On a robot gripper, this cover closes the worm-gear frame on the finger side, carries the upper ends of both finger shafts and stops the fingers at full open. The datum is the cover's inner face, midway between pivots at y = ±28.5 mm, with x toward the fingertips. The frame is 50 × 116 mm with a round 44 mm opening at each pivot and M4 threads at x = ±19, y = ±52; a gasket 0.8 mm thick lies between. Each 12 mm shaft has a collar 3.25 mm below the datum, and runs in a flanged bush 14 mm outside, 7 mm long, with a 1 mm flange. A 1.2 mm O-ring seals above the bush. The fingers sweep 6.7 mm above the datum. Each has an 8 mm pin, 17.5 mm from its pivot and reaching down to 2.4 mm, that swings from 42° to 102° from x, outward. A pin can strike with 1.9 kN. IP54; three a year.

The fingers pass 6.7 mm above the inner face, so the cover is 6 mm thick, with its four M4 screws countersunk flush.

The shafts must stand at the right distance from the worm, so a 43.9 mm spigot at each pivot centres the cover in the frame's openings. Spigots, outline and both 14 mm bush seats are milled in one set-up from 6061. The spigots are 2 mm high, so the bush's flange ends 0.25 mm from the shaft's collar. They also deepen the seats to 8 mm. The bush fills 6 mm, and the 2 mm above it holds the O-ring.

The stops are two curved slots, 8.4 mm wide and 4 mm deep. Each begins 2° before the shut position, so a closed finger never touches it, and its other end meets the pin at 102°. The pin engages 3.6 mm deep: 1,900 / (8 × 3.6) = 66 MPa. The slots lie over the spigots, so 4 mm of metal remains beneath and the seal is not broken.

CAD program (CadQuery, mm):

```python
"""Finger cover."""

import math
import cadquery as cq

SPREAD_MAX = 60
CLEAR = {3: 3.4, 4: 4.5, 5: 5.5, 6: 6.6}
SINK = 2.24  # ISO 10642 head, in diameters
BUSH = (12, 14, 7, 20, 1)  # flanged bush: bore, outside, length, flange, flange thickness


def four(x, y):
    return [(x, y), (-x, y), (-x, -y), (x, -y)]


def centres(gear, worm):
    module, teeth = gear[:2]
    return (worm[1] + module * teeth) / 2


GRIP_WORM = (1.5, 18, 22)  # self-locking: module, d, length
GRIP_TEETH = (1.5, 26, -7, 7, 0.15)  # throated: module, teeth, z0, z1, backlash
PIVOT_Y = centres(GRIP_TEETH, GRIP_WORM)
PIVOTS = [(0, PIVOT_Y), (0, -PIVOT_Y)]
FRAME = (50, 116, 36)
FRAME_R = 3
WHEEL_ROOM = 44
FRAME_SCREWS = four(19, 52)
GRIP_COVER_T = 6
GRIP_COVER_BOSS = 2
STOP_PIN, STOP_R, STOP_AT, STOP_PLAY, STOP_DEPTH = (8, 12), 17.5, 42, 0.4, 4  # each finger's pin runs in an arc of the cover, and meets its end at full open


def grip_cover():
    plate = (
        cq.Workplane("XY")
        .box(FRAME[0], FRAME[1], GRIP_COVER_T, centered=(True, True, False))
        .edges("|Z")
        .fillet(FRAME_R)
    )
    # spigots, which centre the cover in the frame
    spigots = cq.Workplane("XY").pushPoints(PIVOTS).circle((WHEEL_ROOM - 0.1) / 2).extrude(-GRIP_COVER_BOSS)
    return (
        plate.union(spigots)
        .faces("<Z")
        .workplane(origin=(0, 0, 0))
        .pushPoints(PIVOTS)
        .cskHole(BUSH[1], BUSH[1] + 2 * 0.3, 90)
        .faces(">Z")
        .workplane(origin=(0, 0, 0))
        .pushPoints(FRAME_SCREWS)
        .cskHole(CLEAR[4], SINK * 4, 90)
    )


def stop_arc():
    """From a little past shut to where a pin meets its end at full open."""
    start = STOP_AT - 2
    end = start + SPREAD_MAX + 2 - math.degrees(STOP_PLAY / 2 / STOP_R)
    middle = (start + end) / 2
    half = (STOP_PIN[0] + STOP_PLAY) / 2
    inner, outer = STOP_R - half, STOP_R + half

    def at(r, angle):
        a = math.radians(angle)
        return (r * math.cos(a), PIVOT_Y + r * math.sin(a))

    return (
        cq.Workplane("XY", origin=(0, 0, GRIP_COVER_T))
        .moveTo(*at(outer, start))
        .threePointArc(at(outer, middle), at(outer, end))
        .tangentArcPoint(at(inner, end), relative=False)
        .threePointArc(at(inner, middle), at(inner, start))
        .tangentArcPoint(at(outer, start), relative=False)
        .close()
        .extrude(-STOP_DEPTH)
    )


arc = stop_arc()
cover = grip_cover().cut(arc).cut(arc.mirror("XZ"))

result = cover
```
